A linear drive in the forearm of a prosthetic hand closes the index finger through this rod. Datum: the axis of the pin in the finger; x to the back of the hand, y to the little finger, z to the fingertips (mm).

1. At the datum it turns on a 2.5 pin. Room there: y = -1.8 to 4.7.
2. It holds a second 2.5 pin at x = 3.5, z = 2.0, on which a link turns at y below -1.8.
3. The drive's ram is 6 square, centred at x = 0, y = 12.4, with a 3 pin at z = -113. The rod is laid onto it from the palm side and holds the pin.
4. Between z = -48 and -101 another drive and the wall leave only y = 4.5 to 10.5. A screw pillar from palm to back, which the rod passes with its stretch from z = -86 to -108, leaves only y = 4.5 to 8.3.
5. Load: 105 N, push or pull, from a knock.
6. 50 a year, lengths scaled to the wearer.

The two ends lie 12.4 mm apart sideways, and the way between them is a 6 mm gap, and only 3.8 mm at the pillar, so the rod has to be cranked. Its shank is 2.5 mm thick and 5 mm deep, centred at y = 6.4, which leaves 0.65 mm to the wall and to the pillar. The ram then pulls 6 mm beside it: 105 N x 6 mm over 5.2 mm³, plus 8 MPa of direct pull, makes 130 MPa. Printed nylon breaks at under half of that. Aluminium 7075-T6 bears it several times over at low weight.

The rod is milled from two directions: the crank as seen from the back, the depth as seen from the side. The bends have 6 mm radii and the steps at head and fork 2.6 mm, which a cutter can follow and which ease the stress. Seen from the side, three inner corners have a radius of 1 mm: one where the shank's back meets the head, and two where its back and its palm side meet the fork. A cutter can't make them sharp from there, and the fork's step at the back, 1.2 mm high, has no room for much more.

The head is 5.9 mm wide and gives both finger pins a long bearing. The fork is open toward the back, so it drops over the ram from the palm side, and a 2.3 mm bridge joins its prongs.

The part in CadQuery (millimetres):

```python
"""Index rod. Hangs from its pin in the proximal segment, and passes between the upper actuator and the wall."""

from math import asin, cos, degrees, dist, radians, sin
import cadquery as cq

PLAY = 0.3
SIDE_PLAY = 0.25
LEAD_IN = 0.3
FAR = 60  # beyond the hand
KNUCKLE = (8, 204)
PITCH = 18
FINGER_Y = -1.5 * PITCH
CHANNEL = 9.4
POSE = 9  # knuckle as drawn
ROD_PIN = (-9, 7.3)  # in the proximal segment
HEAD_PIN = (3.5, 2)  # in the push rod, from ROD_PIN
ROD_T = 3
ROD_EYE_R = 3
HUB_Y = (-ROD_T / 2, CHANNEL / 2 - PLAY)
PRONG = 2.3
FORK_BRIDGE = 2.3
CRANK_X, CRANK_Y, CRANK_T, CRANK_FROM, CRANK_TO, CRANK_R = (-ROD_EYE_R, 2), 20.6, 2.5, 10.5, 21.5, 6
CRANK_HEAD, CRANK_FORK, CRANK_FILLET = (6.2, 4.7), 3.2, 2.6  # how far the head reaches in x and z, and the fork round its pin
CRANK_ROUNDS, FORK_FLOOR = (1.5, ROD_EYE_R), -3.3  # the head's edges toward the palm and the back
CRANK_CORNER = 1  # the inner corners as seen from the side, for the cutter
LINK_PIN_D = 2.5
EYE_PIN_D = 3
TIGHT = -0.02
RUNS = 0.03
RAM = 6
CLOSED = 42
RAM_X, RAM_OUT = -2.5, 18.3  # the rams' line, and how far they stand out under straight fingers
UPPER_Z, LOWER_Z, LOWER_Y = 107, 38, 14.6


def turned(p, angle):
    c, s = cos(radians(angle)), sin(radians(angle))
    return (p[0] * c - p[1] * s, p[0] * s + p[1] * c)


def rod_length(mount_z):
    pin = (KNUCKLE[0] + ROD_PIN[0], KNUCKLE[1] + ROD_PIN[1])
    return round(dist(pin, (RAM_X, mount_z + CLOSED + RAM_OUT)))


def lean(length):
    """How far a rod of this length leans from z toward the palm."""
    pin_x = KNUCKLE[0] + turned(ROD_PIN, POSE)[0]
    return degrees(asin((RAM_X - pin_x) / length))


def outline(corners):
    """A sketch from corners (u, v) or (u, v, radius)."""
    points = [c[:2] for c in corners]
    sketch = cq.Sketch().polygon(points + points[:1])
    for c in corners:
        if len(c) > 2:
            corner = cq.selectors.NearestToPointSelector((c[0], c[1], 0))
            sketch = sketch.reset().vertices(corner).fillet(c[2])
    return sketch.reset()


ROD_L = rod_length(LOWER_Z)
eye = -ROD_L
crank = -CRANK_Y - FINGER_Y  # how far the shank lies beside the head
fork = -LOWER_Y - FINGER_Y
head = turned(HEAD_PIN, lean(rod_length(UPPER_Z)) - lean(ROD_L))

(front, back), (x, z) = CRANK_X, CRANK_HEAD
small, large = CRANK_ROUNDS
neck = ROD_T / 2
low, high = crank - CRANK_T / 2, crank + CRANK_T / 2
fork_end = fork + RAM / 2 + SIDE_PLAY + PRONG

# The cranked rod from the back, in (y, z)
rear = outline([
    (HUB_Y[0], z),
    (HUB_Y[0], -CRANK_FROM, CRANK_R),
    (low, -CRANK_TO, CRANK_R),
    (low, eye - CRANK_FORK),
    (fork_end, eye - CRANK_FORK),
    (fork_end, eye + CRANK_FORK),
    (high, eye + CRANK_FORK, CRANK_FILLET),
    (high, -CRANK_TO, CRANK_R),
    (neck, -CRANK_FROM, CRANK_R),
    (neck, -ROD_EYE_R, CRANK_FILLET),
    (HUB_Y[1], -ROD_EYE_R),
    (HUB_Y[1], z),
])

# The side view, in (x, z)
side = outline([
    (front, z, small),
    (front, eye + CRANK_FORK, CRANK_CORNER),
    (FORK_FLOOR - FORK_BRIDGE, eye + CRANK_FORK),
    (FORK_FLOOR - FORK_BRIDGE, eye - CRANK_FORK),
    (CRANK_FORK, eye - CRANK_FORK),
    (CRANK_FORK, eye + CRANK_FORK),
    (back, eye + CRANK_FORK, CRANK_CORNER),
    (back, -ROD_EYE_R, CRANK_CORNER),
    (x, -ROD_EYE_R, large),
    (x, z, large),
])

part = (
    cq.Workplane("YZ", origin=(FORK_FLOOR - FORK_BRIDGE, 0, 0))
    .placeSketch(rear)
    .extrude(x - FORK_FLOOR + FORK_BRIDGE)
    .intersect(cq.Workplane("XZ").placeSketch(side).extrude(FAR, both=True))
)

# The ram's slot in the fork
slot = cq.Workplane("XY").box(x - FORK_FLOOR, RAM + 2 * SIDE_PLAY, 2 * RAM).translate(((x + FORK_FLOOR) / 2, fork, eye))
part = part.cut(slot)

# Pivot holes along y, each with a lead-in at its mouth
rod_d, head_d, eye_d = LINK_PIN_D + RUNS, LINK_PIN_D + TIGHT, EYE_PIN_D + TIGHT
part = (
    part.copyWorkplane(cq.Workplane("ZX", origin=(0, HUB_Y[1], 0)))
    .pushPoints([(0, 0)])
    .cskHole(rod_d, rod_d + 2 * LEAD_IN, 90)
)
part = (
    part.copyWorkplane(cq.Workplane("ZX", origin=(head[0], HUB_Y[1], head[1])))
    .pushPoints([(0, 0)])
    .cskHole(head_d, head_d + 2 * LEAD_IN, 90)
)
part = (
    part.copyWorkplane(cq.Workplane("XZ", origin=(0, low, eye)))
    .pushPoints([(0, 0)])
    .cskHole(eye_d, eye_d + 2 * LEAD_IN, 90)
)

result = part
```
